Needed: the body that carries a servo motor encoder's spindle, lamp and circuit board, 20,000 a year. Measure from its front joint face on the axis, z rearward, mm.

- In front: a register bore of 68, 5 deep, with an O-ring at its mouth; M3 threads on a 90 circle at 36° and every 90°; a 4 mm dowel at (−30, −30), 2.5 proud. Screw heads inside the register reach z −1 between radii 20.5 and 27.5.
- Behind: a cover of bore 73, with an O-ring at its mouth, seats at z 7, with M3 screws on the same circle at 54° and every 90°. Its flange is notched to clear the heads of the screws at 36°, which lie on the same face.
- Two bearings 8 × 16 × 5, bonded in, fill z −2 to 3 and z 6 to 11, with a loose sleeve between.
- Code disc, 44 across, spins at z 14 to 15, up to 4,000 r/min.
- Board underside at z 18.5; three M2.5 screws on a 53 circle from 0°.
- Lamp, 8 across, at (−18, 0), foot at z 2.5.
- 100 °C, IP67.

Bearings, disc and board must all relate to one body, so I put their seats in a single casting. It is thin-walled and made in quantity, which suits pressure die-cast A380; the pilot, spigot and bearing bore are then turned.

The flange is a square of 83 with 14 mm cut off each corner, 7 thick, with room for both sets of screws. A pilot 4.5 long enters the register, and a spigot 3 long enters the cover. Between them the body is hollowed to a 3.5 mm web, which clears the screw heads in front.

The bearing nest is 22 across. Its 16.02 bore gives a slip fit for bonding, and a 1.5 mm lip stops the front bearing. Three tapered posts, 6.5 across at the top, carry the board and pass about 1 mm outside the disc. A pocket 1 mm deep locates the lamp.

The model, in build123d:

```python
"""Encoder base."""

import math
from functools import cache
from build123d import *

flange = 130
front_l, frame_l, rear_l, housing_l, boss_h = 18, 80, 26.5, 30.5, 6
base_t = 7
frame_at = front_l
rear_at = frame_at + frame_l
housing_at = rear_at + rear_l
base_at = housing_at + housing_l + boss_h
encoder_dowel_spot = (-30, -30)
dowel_d = 4
dowel_out = 2.5
dowel_mouth = 0.4
dowel_loose = dowel_d + 0.2
dowel_depth = dowel_out + 1
stock = 0.5
short_draft = 1.5
core_draft = 3
blend = 0.8
spigot_l, spigot_play, lead_in = 4, 0.07, 0.5
pitch_of = {2.5: 0.45, 3: 0.5, 4: 0.7, 5: 0.8, 6: 1}
clearance_of = {2.5: 2.9, 3: 3.4, 4: 4.5, 5: 5.5, 6: 6.6}
board_thread_l = 6
spindle_bearing = (8, 16, 5)  # 688
register_d = 68
octagon = 83
octagon_flat = 55
octagon_pcd = 90
cover_screw_angle = 36
base_screw_angle = 54
cover_bore = 73
base_web_t, base_nest_d, base_nest_out, base_lip_t, base_pilot_l, base_spigot_l = 3.5, 22, 3.5, 1.5, 4.5, 3
sleeve_l, post_pcd, post_d, post_h = 3, 53, 6.5, 18.5
track_r = 18
lamp_d = 8
lamp_sunk = 1
spindle_bearings_at = [base_at - base_nest_out + base_lip_t + k * (spindle_bearing[2] + sleeve_l) for k in (0, 1)]


def polar(r, angle):
    return r * math.cos(math.radians(angle)), r * math.sin(math.radians(angle))


def circle_spots(pcd, count, start=0):
    return [polar(pcd / 2, start + 360 * k / count) for k in range(count)]


def lean(depth, angle=core_draft):
    return depth * math.tan(math.radians(angle))


cover_screw_spots, base_screw_spots = circle_spots(octagon_pcd, 4, 90 - cover_screw_angle), circle_spots(octagon_pcd, 4, 90 - base_screw_angle)
post_spots = circle_spots(post_pcd, 3)
UP, DOWN = (Align.CENTER, Align.CENTER, Align.MIN), (Align.CENTER, Align.CENTER, Align.MAX)


def rounding(before, corner, after, r):
    """Start, middle and end of the arc of radius r that rounds a corner."""
    back, on = (before - corner).normalized(), (after - corner).normalized()
    half_angle = math.radians(back.get_angle(on)) / 2
    reach = r / math.tan(half_angle)
    return corner + back * reach, corner + (back + on).normalized() * (r / math.sin(half_angle) - r), corner + on * reach


def rounded_corners(points):
    """Each corner of a polygon as an arc's three points, or as one point if it has no third number to round it."""
    plain = [Vector(*p[:2]) for p in points]
    return [rounding(plain[k - 1], plain[k], plain[(k + 1) % len(plain)], p[2]) if len(p) > 2 else (plain[k],) for k, p in enumerate(points)]


def outline(points, plane=Plane.XY):
    corners = rounded_corners(points)
    with BuildSketch() as sketch:
        with BuildLine():
            for last, corner in zip(corners[-1:] + corners, corners):
                if (corner[0] - last[-1]).length > 1e-6:
                    Line(last[-1], corner[0])
                if len(corner) > 1:
                    ThreePointArc(*corner)
        make_face()
    face = sketch.face()
    return plane * (face if face.normal_at().Z > 0 else -face)


def half(points):
    """Half a section, as (radius, z), to revolve about z."""
    return outline(points, Plane.XZ)


def four_ways(quarter):
    """A whole outline from its upper right quarter."""
    upper = quarter + [(-p[0], *p[1:]) for p in reversed(quarter)]
    return upper + [(-p[0], -p[1], *p[2:]) for p in upper]


octagon_points = four_ways([(octagon / 2, octagon_flat / 2), (octagon_flat / 2, octagon / 2)])


def bore(d, depth, mouth=0):
    """Cuts a flat-bottomed hole down from each current location, with a chamfer at its mouth."""
    Cylinder(d / 2, depth, align=DOWN, mode=Mode.SUBTRACT)
    if mouth:
        Cone(d / 2, d / 2 + mouth, mouth, align=DOWN, mode=Mode.SUBTRACT)


def tap_drill(d):
    return round(d - pitch_of[d], 2)


def drilled_depth(d, depth):
    return depth + 3 * pitch_of[d]


def tapped(d, depth):
    """Cuts a blind tapped hole down from each current location."""
    bore(d, depth)
    bore(tap_drill(d), drilled_depth(d, depth))


def on_front(z, spots):
    """Places on a face that looks to the front."""
    return [Location((x, y, z), (180, 0, 0)) for x, y in spots]


def on_rear(z, spots):
    return [Location((x, y, z)) for x, y in spots]


def spigot(d, z, way, length=spigot_l, play=spigot_play):
    """From the tip of a spigot of d to its root on the face at z."""
    r = (d - play) / 2
    return [(r - lead_in, z + way * length), (r, z + way * (length - lead_in)), (r, z)]


def roots(casting, z, way):
    """The edges where walls rise, that way along z, from the flat faces at z."""
    floor = {edge for face in casting.faces().filter_by(Axis.Z) if abs(face.center().Z - z) < 1e-3 for edge in face.edges()}
    return [edge for face in casting.faces() if way * (face.center().Z - z) > 0.01 for edge in face.edges() if edge in floor]


def cut_inside(path):
    """Turns away all that lies between the path and the axis."""
    revolve(half([(0, path[0][1]), *path, (0, path[-1][1])]), Axis.Z, mode=Mode.SUBTRACT)


def cut_outside(path):
    """Turns away all that lies outside the path."""
    revolve(half([(flange, path[0][1]), *path, (flange, path[-1][1])]), Axis.Z, mode=Mode.SUBTRACT)


base_nest_end = spindle_bearings_at[1] + spindle_bearing[2] - base_at
base_front_path = spigot(register_d, 0, -1, base_pilot_l)
base_back_path = spigot(cover_bore, base_t, 1, base_spigot_l)
base_seat_r = spindle_bearing[1] / 2 + 0.01
base_bore_path = [(base_seat_r + 0.3, base_nest_end), (base_seat_r, base_nest_end - 0.3), (base_seat_r, base_lip_t - base_nest_out), (base_seat_r - 1.6, base_lip_t - base_nest_out)]


@cache
def cast_encoder_base():
    ring_end, nest_r = base_t + base_spigot_l, base_nest_d / 2
    with BuildPart() as casting:
        extrude(outline(octagon_points, Plane.XY.offset(-stock)), amount=base_t + 2 * stock, taper=short_draft)
        revolve(half([(0, -base_pilot_l), (register_d / 2 + stock, -base_pilot_l), (register_d / 2 + stock + lean(base_pilot_l), 0), (cover_bore / 2 + stock + lean(3), base_t),
                      (cover_bore / 2 + stock, ring_end), (0, ring_end)]), Axis.Z)
        # Hollow on both sides, with the bearings' nest and three posts for the board
        cut_inside([(register_d / 2 - 2.5, -base_pilot_l), (register_d / 2 - 2.5 - lean(base_pilot_l, 6), 0, 1)])
        cut_inside([(cover_bore / 2 - 2.5 - lean(6.5, 4), base_web_t, 1), (cover_bore / 2 - 2.5, ring_end)])
        revolve(half([(0, -base_nest_out), (nest_r, -base_nest_out), (nest_r + 0.5, 0), (nest_r + 0.5, base_web_t), (nest_r, base_nest_end), (0, base_nest_end)]), Axis.Z)
        with Locations(*on_rear(base_web_t, post_spots)):
            Cone(post_d / 2 + lean(post_h - base_web_t, 2.5), post_d / 2, post_h + stock - base_web_t, align=UP)
        fillet(roots(casting, base_web_t, 1) + roots(casting, 0, -1), blend)
        cut_inside([(spindle_bearing[1] / 2 - 0.25, base_nest_end), (spindle_bearing[1] / 2 - 0.25 - lean(12.5, 2.7), base_lip_t + stock - base_nest_out),
                    (spindle_bearing[1] / 2 - 1.25, base_lip_t + stock - base_nest_out), (spindle_bearing[1] / 2 - 1.5, -base_nest_out)])
    return casting.part


with BuildPart() as base:
    add(cast_encoder_base())
    cut_outside(base_front_path)
    cut_outside(base_back_path)
    cut_inside(base_bore_path)
    split(bisect_by=Plane.XY.offset(post_h), keep=Keep.BOTTOM)
    with Locations(*on_rear(base_t, base_screw_spots)):
        bore(clearance_of[3], base_t)
    with Locations(*on_rear(base_t, cover_screw_spots)):
        bore(3, base_t)
    with Locations(*on_front(0, [encoder_dowel_spot])):
        bore(dowel_loose, dowel_depth, dowel_mouth)
    with Locations(*on_rear(post_h, post_spots)):
        tapped(2.5, board_thread_l)
    with Locations(*on_rear(base_web_t, [(-track_r, 0)])):
        bore(lamp_d, lamp_sunk)

result = base.part
```
